Design the cover that shuts the oil chamber of a submerged pump and holds the fixed half of its shaft seal; 80 are needed a year. Measure from the end face of the bearing housing, which is 150 mm across with an 84 mm bore; oil ports enter that bore from about 17 mm inside the face. A 20 mm thick carrier with a 90.1 mm bore starts 10 mm outside the face, and the cover must centre the housing in it. Four M10 screws on a 116 mm circle pass through carrier and cover into the housing. The fixed seal ring is 58 mm across and 14 long, with its back 20 mm outside the face. The turning half is 52 mm across, on a 40 mm shaft. Dirty water lies on one side and oil on the other.

Every working surface shares the shaft's axis, so the cover is turned. Stainless steel 304 resists the dirty water.

- **Housing side:** an 83.96 mm plug enters the 84 mm bore by 12 mm and stops short of the oil ports. Its groove, 4 mm wide and 79 mm at the floor, leaves 2.5 mm for a 3 mm O-ring, a squeeze of 17%.
- **Flange:** 150 mm across and 10 thick, it fills the gap between housing and carrier. Four 11 mm holes pass the screws.
- **Carrier side:** a 90 mm spigot, 14 mm long, centres the housing in the 90.1 mm bore.
- **Seal:** a 58 mm pocket grips the fixed ring over 10 of its 14 mm. A 4 mm lip behind it takes the seal's push, and its 44 mm bore clears the shaft by 2 mm all round. The 68 mm bore on the oil side leaves 8 mm round the turning half.

CAD program (build123d, mm):

```python
"""Seal cover. It shuts the oil chamber, holds the face seal's seat, and centres the housing in the carrier.

z runs toward the carrier from the housing's far end, so the end face that the brief measures from lies at z = 150.
"""

import math
from build123d import *

CUT = Mode.SUBTRACT
CLEAR = {3: 3.4, 4: 4.5, 5: 5.5, 6: 6.6, 8: 9, 10: 11, 12: 13.5, 16: 17.5}
HOUSING_D, HOUSING_L, COVER_T, SPIGOT_D, HOUSING_PCD = 150, 150, 10, 90, 116
FACE_SEAL_D = (40, 58)
FACE_SEAL_AT = (122, 156, 170)
CHAMBER_D = 84
CHAMBER_Z = (118, 138)


def ring_of(pcd, count, start=0):
    return [(pcd / 2 * math.cos(a), pcd / 2 * math.sin(a)) for a in (math.radians(start + 360 * k / count) for k in range(count))]


def bosses(points, d, z0, z1, place=Location(), mode=Mode.ADD):
    add([place * Solid.make_cylinder(d / 2, z1 - z0, Plane((u, v, z0))) for u, v in points], mode=mode)


def holes(points, d, z0, z1, place=Location()):
    bosses(points, d, z0, z1, place, CUT)


def section(profile):
    """A half section in the XZ plane from (radius, z); a third number is a chamfer at that corner or, if negative, a fillet."""
    points, rounds = [], []
    for k, (r, z, *edge) in enumerate(profile):
        here = Vector(r, 0, z)
        if edge and edge[0] > 0:
            points += [here + (Vector(n[0], 0, n[1]) - here).normalized() * edge[0] for n in (profile[k - 1], profile[(k + 1) % len(profile)])]
        else:
            points.append(here)
            rounds += [(here, -e) for e in edge]
    face = Face(Wire.make_polygon(points))
    for here, r in rounds:
        face = face.fillet_2d(r, [face.vertices().sort_by_distance(here)[0]])
    return face


HOUSING_BOLTS = ring_of(HOUSING_PCD, 4, 45)
COVER_RING = (79, 3)
COVER_GROOVE = (CHAMBER_Z[1] + 3, CHAMBER_Z[1] + 7)

plug, groove, face, seat, end = CHAMBER_D / 2 - 0.02, COVER_RING[0] / 2, HOUSING_L + COVER_T, FACE_SEAL_D[1] / 2, FACE_SEAL_AT[2] + 4
outside = [(plug, CHAMBER_Z[1], 0.5), (plug, COVER_GROOVE[0]), (groove, COVER_GROOVE[0]), (groove, COVER_GROOVE[1]), (plug, COVER_GROOVE[1]), (plug, HOUSING_L),
           (HOUSING_D / 2, HOUSING_L, 0.5), (HOUSING_D / 2, face, 0.5), (SPIGOT_D / 2, face), (SPIGOT_D / 2, end, 1)]
inside = [(22, end), (22, FACE_SEAL_AT[2]), (seat, FACE_SEAL_AT[2]), (seat, face, 1), (34, face), (34, CHAMBER_Z[1], 0.5)]
with BuildPart() as part:
    revolve(section(outside + inside), Axis.Z)
    holes(HOUSING_BOLTS, CLEAR[10], HOUSING_L, face)

result = part.part
```
